- A gas strut that helps lift a robot's arm pivots on this pin at its lower end.
- Datum: machined face on the cast-iron turret, 86 mm across; distances run outward from it.
- Turret: bore 50 mm, 52 deep. Behind it, from 55 mm deep, an M16 thread on the same axis.
- Strut eye: bushed bore 40 mm, 44 wide, 90 outside, centred 60 mm from the face.
- Outer end: free, no second support. A washer of 56 mm and an M16 screw hold eye and pin.
- Load: 30 to 36 kN across the pin, always pushing, while the eye swings as the arm moves, by up to 113°.
- Must come out for a strut change.
- 40 a year.

With no outer support, the pin is a cantilever. The full 36 kN acts 60 mm from the face, which makes 2.16 kN m.

I turn it from heat-treated 42CrMo4. The spigot is 50 mm thick and sits 50 deep in the turret. Bored 17.5 mm for the screw, it sees about 180 MPa at the face. Mild steel would leave hardly any margin there.

A collar of 68 mm bears on the turret's face and sets the eye's distance at 37.8 mm. Beyond it, a 40 mm journal carries the eye at about 130 MPa. The journal is 44.4 mm long for an eye of 44, so the washer clamps on the pin's end and the eye keeps 0.4 mm of play.

Both roots of the collar are rounded, as the pin could crack at sharp ones. The push turns round it by up to 113°, so the 180 MPa at the face becomes up to 150 MPa either way (180 x sin 56.5°). A sharp corner would raise that some 2.5 times, to 375 MPa, where this steel endures about 300. A radius of 3 mm raises it only some 1.8 times. Each radius lies in a groove sunk 3 mm into the collar's face, so the turret's bore and the eye fit as they are. The spigot's radius starts at the turret's face, 60 mm from the push, and sees about 270 MPa either way (150 x 1.8), the journal's about 195 (130 x sin 56.5° x 1.8). The collar keeps a ring 4 mm wide to bear on the turret.

One long M16 screw runs through the pin into the turret. It draws the collar tight, holds the washer, and frees everything when it is undone. Before that, the arm must be stood upright and secured, and the strut's gas let out: charged, it still pushes on the pin with at least 30 kN. Both seats are 0.04 mm under size to slide in. The surface is blackened.

The model, in CadQuery:

```python
"""Balancer foot pin."""

import cadquery as cq

PLAY = 0.04  # comes off a spigot or journal
LEAD_IN = 0.8

FOOT_ROOT = 3  # radius at both roots of the collar, sunk as deep into its faces to clear the turret's bore and the eye

spigot = 25 - PLAY / 2
journal = 20 - PLAY / 2

# Half section: radius, height
result = (
    cq.Workplane("XZ")
    .moveTo(8.75, -50)
    .lineTo(spigot - LEAD_IN, -50)
    .lineTo(spigot, -50 + LEAD_IN)
    .lineTo(spigot, 0)
    # recess in the collar's lower face
    .tangentArcPoint((spigot + FOOT_ROOT, FOOT_ROOT), relative=False)
    .lineTo(29 - 0.5, FOOT_ROOT)
    .tangentArcPoint((29, FOOT_ROOT - 0.5), relative=False)
    .lineTo(29, 0)
    # collar
    .lineTo(34 - LEAD_IN, 0)
    .lineTo(34, LEAD_IN)
    .lineTo(34, 37.8 - LEAD_IN)
    .lineTo(34 - LEAD_IN, 37.8)
    .lineTo(24, 37.8)
    # recess in the collar's upper face
    .lineTo(24, 37.8 - FOOT_ROOT + 0.5)
    .tangentArcPoint((24 - 0.5, 37.8 - FOOT_ROOT), relative=False)
    .lineTo(journal + FOOT_ROOT, 37.8 - FOOT_ROOT)
    .tangentArcPoint((journal, 37.8), relative=False)
    # journal
    .lineTo(journal, 82.2 - LEAD_IN)
    .lineTo(journal - LEAD_IN, 82.2)
    .lineTo(8.75, 82.2)
    .close()
    .revolve(360, (0, 0), (0, 1))
)
```
